Our field robot carries two side boxes, one for the battery and one for the controls. This part forms the floor and both ends of either box; 200 a year.

Heights are from the box's underside, lengths from its middle.

- Front and back sheets, 2 mm thick, close it 188 mm apart. Their outline is 436 mm long at the bottom, widens to 476 mm at height 139 and stays so up to 227.
- A steel top, 472 × 188 × 4 mm, lies flush at 227.
- Inside: a battery 300 long, 165 deep and 160 high, standing 19 mm up on a shelf welded to the floor; or a plate 350 long.
- The neighbouring corner boxes leave 518 mm at the shortest setting.

The battery weighs 13 kg; allow 3 g for bumps. The box must be tight against rain and dust, and it shows.

A box that must stay tight should have few seams. I make floor and ends from one sheet, laser-cut and bent to a trough, so the only seams are at the top and along the front and back sheets.

DC01 bends cleanly and takes the weld and the paint. At 3 g the battery pulls with 13 × 9.81 × 3 = 383 N. Shared by two ends of 188 × 2 mm, that is about 0.5 MPa. The floor's bending counts for more. Each of the shelf's two feet presses on it with 192 N, spread over 159 mm of the 188 mm between front and back sheets: 192 × (188 / 4 − 159 / 8) = 5210 N mm. A strip of floor 100 mm wide takes that with 5210 / (100 × 2² / 6) = 78 MPa, and DC01 yields at 140 MPa or more. Strength therefore doesn't set the 2 mm; matching the front and back sheets for welding does.

The trough is 188 mm deep, 476 mm long and 227 mm high outside. That leaves 21 mm to each corner box at the shortest setting. Four bends follow the given outline, with an inside radius of 2 mm, equal to the sheet. The ends stand up past the top plate's edges and finish flush with it, so that seam can be ground smooth.

CAD program (build123d, mm):

```python
"""Case wrap."""

from collections import namedtuple
from build123d import *

CASE_H = 227
CASE_Y = 238
CASE_FOOT_Y = 218
CASE_KNEE = 139
CASE_X = 96
CASE_T = 2
UP = (0, 0, 1)
Fold = namedtuple("Fold", "plane path t r")  # sheet that lies left of a path with sharp corners; r is the inside radius


def outline(points):
    """A sketch of the polygon; a third number rounds that corner."""
    turn = sum(a[0] * b[1] - a[1] * b[0] for a, b in zip(points, [*points[1:], points[0]]))
    with BuildSketch() as sketch:
        Polygon(*[p[:2] for p in (points if turn > 0 else points[::-1])], align=None)
        for p in points:
            if len(p) == 3:
                fillet(sketch.vertices().sort_by_distance((p[0], p[1], 0))[0], p[2])
    return sketch.sketch


def beside(path, distance):
    """The path moved to its left."""
    points = [Vector(p) for p in path]
    normals = [Vector(UP).cross(b - a).normalized() for a, b in zip(points, points[1:])]
    mitres = [(a + b) / (1 + a.dot(b)) for a, b in zip([normals[0], *normals], [*normals, normals[-1]])]
    return [((p + m * distance).X, (p + m * distance).Y) for p, m in zip(points, mitres)]


def folded(fold):
    """The section of a bent sheet."""
    near, far = list(fold.path), beside(fold.path, fold.t)
    for k in range(1, len(near) - 1):
        a, b, c = (Vector(p) for p in fold.path[k - 1:k + 2])
        left = (b - a).cross(c - b).Z > 0
        near[k] = (*near[k], fold.r + fold.t * left)
        far[k] = (*far[k], fold.r + fold.t * (not left))
    return fold.plane * outline(near + far[::-1])


CASE_HALF = [(CASE_FOOT_Y, 0), (CASE_Y, CASE_KNEE), (CASE_Y, CASE_H)]
CASE_FOLD = Fold(Plane.YZ, [(-y, z) for y, z in CASE_HALF[::-1]] + CASE_HALF, CASE_T, CASE_T)

with BuildPart() as wrap:
    extrude(folded(CASE_FOLD), CASE_X - CASE_T, both=True)

result = wrap.part
```
